- Last pinion in the drive that turns a robot's arm from side to side.
- Wheel: module 2, 60 teeth, 20° pressure angle, 18 wide; its axis is 78 from the motor's.
- Datum: the motor's mounting face, z = 0. The wheel's teeth lie from z = 16 to 34.
- Motor shaft: 14 across, z = 15 to 35, with a key 5 wide standing 2 proud.
- The wheel carries 110 N m, 170 at stall, in both directions.
- Slow part-turns, greased, in a closed chamber.
- 100 a year.

A centre distance of 78 mm at module 2 leaves 78 − 60 = 18 teeth, just enough to avoid undercut at 20°. The teeth are hobbed and case-hardened.

At stall the pinion passes 170 × 18 / 60 = 51 N m, which is 2,830 N at its 18 mm pitch radius. Over the wheel's 18 mm width that bends the tooth root at about 255 MPa. 16MnCr5 takes that, and its hard case resists wear on the part that turns most.

I make it 20 mm long, the full length of the shaft seat, so it overlaps the wheel by 1 mm at each end and small height errors don't matter. The keyway leaves 5.9 mm of metal under the tooth roots. Teeth are thinned by 0.12 mm for backlash.

The part in build123d (millimetres):

```python
"""Torso pinion. Here z = 0 is its lower end, 15 above the motor's mounting face."""

from functools import cache
from math import acos, cos, degrees, pi, radians, sin, tan
from build123d import *

BACKLASH = 0.12
UP = (0, 0, 1)
DOWN = (0, 0, -1)
CUT = Mode.SUBTRACT


def polar(r, angle):
    return r * cos(radians(angle)), r * sin(radians(angle))


TORSO_GEARS = (2, 60, 18)
TORSO_SHAFT = 14
GEAR_SEAT = 58


def aim(point, way):
    return Location(Plane(origin=point, z_dir=way))


def boss(points, way, d, length, mode=Mode.ADD):
    with Locations(*[aim(p, way) for p in points]):
        Cylinder(d / 2, length, align=(Align.CENTER, Align.CENTER, Align.MIN), mode=mode)


def drill(points, way, d, depth):
    boss(points, way, d, depth, CUT)


def lead_in(points, way, d, size=0.5):
    with Locations(*[aim(p, way) for p in points]):
        Cone(d / 2 + size, d / 2, size, align=(Align.CENTER, Align.CENTER, Align.MIN), mode=CUT)


def seat(points, way, d, depth):
    drill(points, way, d, depth)
    lead_in(points, way, d)


def pad(sketch, z0, z1, mode=Mode.ADD):
    extrude(Plane.XY.offset(z0) * sketch, z1 - z0, dir=UP, mode=mode)


def oblong(x0, x1, y0, y1, r=0):
    with BuildSketch() as s:
        with Locations(((x0 + x1) / 2, (y0 + y1) / 2)):
            RectangleRounded(x1 - x0, y1 - y0, r) if r else Rectangle(x1 - x0, y1 - y0)
    return s.sketch


@cache
def teeth(module, count, internal=False):
    """20 degree involute outline with a tooth on +x; internal: the room inside a ring gear."""
    r = module * count / 2
    base = r * cos(radians(20))
    root, tip = (r - 0.9 * module, r + 1.25 * module) if internal else (r - 1.25 * module, r + module)
    thick = pi * module / 2 + (BACKLASH if internal else -BACKLASH)

    def half(at):
        roll = acos(min(base / at, 1))
        return degrees(thick / 2 / r + tan(radians(20)) - radians(20) - tan(roll) + roll)
    low = max(root, base)
    edges = []
    for k in range(count):
        mid = 360 * k / count
        for s in (-1, 1):
            edges.append(Edge.make_three_point_arc(*[polar(at, mid + s * half(at)) for at in (low, r, tip)]))
            if low > root:
                edges.append(Edge.make_line(polar(root, mid + s * half(low)), polar(low, mid + s * half(low))))
        edges.append(Edge.make_line(polar(tip, mid - half(tip)), polar(tip, mid + half(tip))))
        edges.append(Edge.make_line(polar(root, mid + half(low)), polar(root, mid + 360 / count - half(low))))
    return Face(Wire(edges))


KEYS = {12: (4, 1.8), 14: (5, 2.3), 20: (6, 2.8), 25: (8, 3.3), GEAR_SEAT: (8, 3.3)}  # DIN 6885 width and depth in the hub; a bore of 58 takes several smaller keys


def keyed_bore(d, z0, z1, count=1):
    w, deep = KEYS[d]
    seat([(0, 0, z0)], UP, d, z1 - z0)
    lead_in([(0, 0, z1)], DOWN, d)
    for k in range(count):
        pad(Rot(0, 0, 360 * k / count) * oblong(0, d / 2 + deep, -w / 2, w / 2), z0, z1, CUT)


with BuildPart() as p:
    pad(teeth(*TORSO_GEARS[::2]), 0, 20)
    keyed_bore(TORSO_SHAFT, 0, 20)

result = p.part
```
